Needed: the part that keeps a ball bearing in the floor of a turning phone stand. The datum is the bearing's lower face; the part goes on from below.

- Bearing outer ring: 24 mm outside, face down to about 21.1. The inner ring, 17.9 across, must turn free.
- The seat round the bearing is 28.1 mm outside and ends level with the datum.
- Three bosses, 4.5 mm across, also end there, on radius 15.6 at 120°, with pilots for 2 mm screws.
- A fixed hub lies below: floor at 4.1, rim bore 37.
- A flocked foam ring, 18 x 26, on that floor rubs on this part and must be squeezed to 2.5 mm.
- A tipping moment of 0.4 N·m acts on the bearing.
- No adjustment at assembly. 100,000 a year.

Foam rubs on this part for life, so it is moulded in acetal, which slides well and wears little.

The plate is 1.6 mm thick, which is what remains between the bearing's face and the foam: 4.1 − 2.5. Its bore is 21.4 mm, so it covers the outer ring and stays well clear of the inner one. The rim is 36 mm across, 0.5 mm inside the hub's. Tipping puts about 0.4/0.024 = 17 N on one side, which the three screws hold.

A collar 1.5 mm high goes round the bearing's seat and centres the plate. It is cut away at the three bosses, with sides flared by 12°, so the plate finds its angle as it is pushed on and the screw holes line up.

CAD program (CadQuery, mm):

```python
"""Retainer. Drawn from the face that bears on the outer ring. Its collar goes round the bearing's seat and between the cover's bosses, which centre and clock it."""

from math import radians, tan
import cadquery as cq

CLEAR = 2.3
BOSS = 4.6
BEARING_D = 24
HUB_SCREWS = 3
HUB_SCREW_R = 15.6
RETAINER_T = 1.6

collar = BEARING_D / 2 + 2.3
ring = (
    cq.Workplane("XZ")
    .polyline([(collar, 0), (collar + 0.05, 1), (collar + 0.4, 1.5), (collar + 1.3, 1.5), (collar + 1.4, 0)])
    .close()
    .revolve(360, (0, 0), (0, 1))
)

boss_r = (BOSS + 0.9) / 2
boss = cq.Solid.makeCone(boss_r - 1.5 * tan(radians(12)), boss_r, 1.5)
bosses = (
    cq.Workplane("XY")
    .polarArray(HUB_SCREW_R, 90, 360, HUB_SCREWS)
    .eachpoint(lambda loc: boss.moved(loc))
)

plate = (
    cq.Workplane("XY")
    .circle(HUB_SCREW_R + 2.4)
    .circle(BEARING_D / 2 - 1.3)
    .polarArray(HUB_SCREW_R, 90, 360, HUB_SCREWS)
    .circle(CLEAR / 2)
    .extrude(-RETAINER_T)
)

result = ring.cut(bosses).union(plate)
```
